A gripper's crossbeam tilts on a 30 mm pin between two upright cheeks. Design the cheek; both sides use the same piece.

Everything is measured from the pin. Above it lies the roof that the cheek hangs from: 76 mm wide along the beam, with its underside 82 mm up. The beam is 100 mm square and tilts up to 30° between the cheeks. On the cheek's outer face stands a stiffening frame, 120 mm wide and 110 high, centred 8 mm above the pin. Inside that frame, a keeper holds the pin by two M6 screws, 22 mm apart and 31 mm up.

The tilt cylinder works to one side of the pair, so the nearer cheek takes up to 18 kN downward. The pin's two holes, one in each cheek, must line up once everything is joined. 60 a year.

Two neighbours of different width set the outline. The frame needs a ledge for its weld, so the lower part is 128 mm wide and 118 high, 4 mm more than the frame on every side. The roof is only 76 mm wide, since a wider one would meet the tilted beam. The cheek therefore narrows to a 76 mm neck for its last 15 mm.

At 12 mm thick, the neck carries 18 kN with 20 MPa, and the pin bears on its hole with 50 MPa. S355 has plenty in hand, and it welds to roof and frame.

Welding would pull two separate holes out of line. The plate is laser-cut, the hole is bored to 30.2 mm beforehand, and a mandrel through both cheeks keeps them true while they are welded. The extra 0.2 mm lets pin and mandrel pass. Two M6 threads take the keeper.

The part in CadQuery (millimetres):

```python
"""Saddle cheek."""

import cadquery as cq

CHEEK_PLAY = 0.2  # a seat that is bored before its plate is welded in on a mandrel
LEAD_IN = 0.5
MAIN_PIN = 50
SMALL_PIN = 30
KEEPER_SCREW_PITCH = 22
KEEPER_REACH = {MAIN_PIN: 42, SMALL_PIN: 31}
ROOF_Z = -674
ROOF_W = 76
ROOF_T = 12
SADDLE_T = 12
SADDLE_FRAME = (120, 110, 6, 16)
SADDLE_RISE = 8
BEAM_Z = -768

SMALL_SEAT = SMALL_PIN + CHEEK_PLAY

half, neck, roof = SADDLE_FRAME[0] / 2 + 4, ROOF_W / 2, ROOF_Z - ROOF_T - BEAM_Z
low, top = [SADDLE_RISE + s * (SADDLE_FRAME[1] / 2 + 4) for s in (-1, 1)]

result = (
    cq.Workplane("XY")
    .polyline([(-half, low), (half, low), (half, top), (neck, top), (neck, roof), (-neck, roof), (-neck, top), (-half, top)])
    .close()
    .extrude(SADDLE_T)
    .edges("|Z")
    .edges("<X or >X")
    .fillet(4)
    .faces(">Z")
    .workplane(origin=(0, 0, 0))
    .hole(SMALL_SEAT)
    .faces(">Z")
    .workplane(origin=(0, 0, 0))
    .pushPoints([(s * KEEPER_SCREW_PITCH / 2, KEEPER_REACH[SMALL_PIN]) for s in (-1, 1)])
    .hole(6)
    .faces(">Z")
    .edges(cq.selectors.RadiusNthSelector(-1))
    .chamfer(LEAD_IN)
)
```
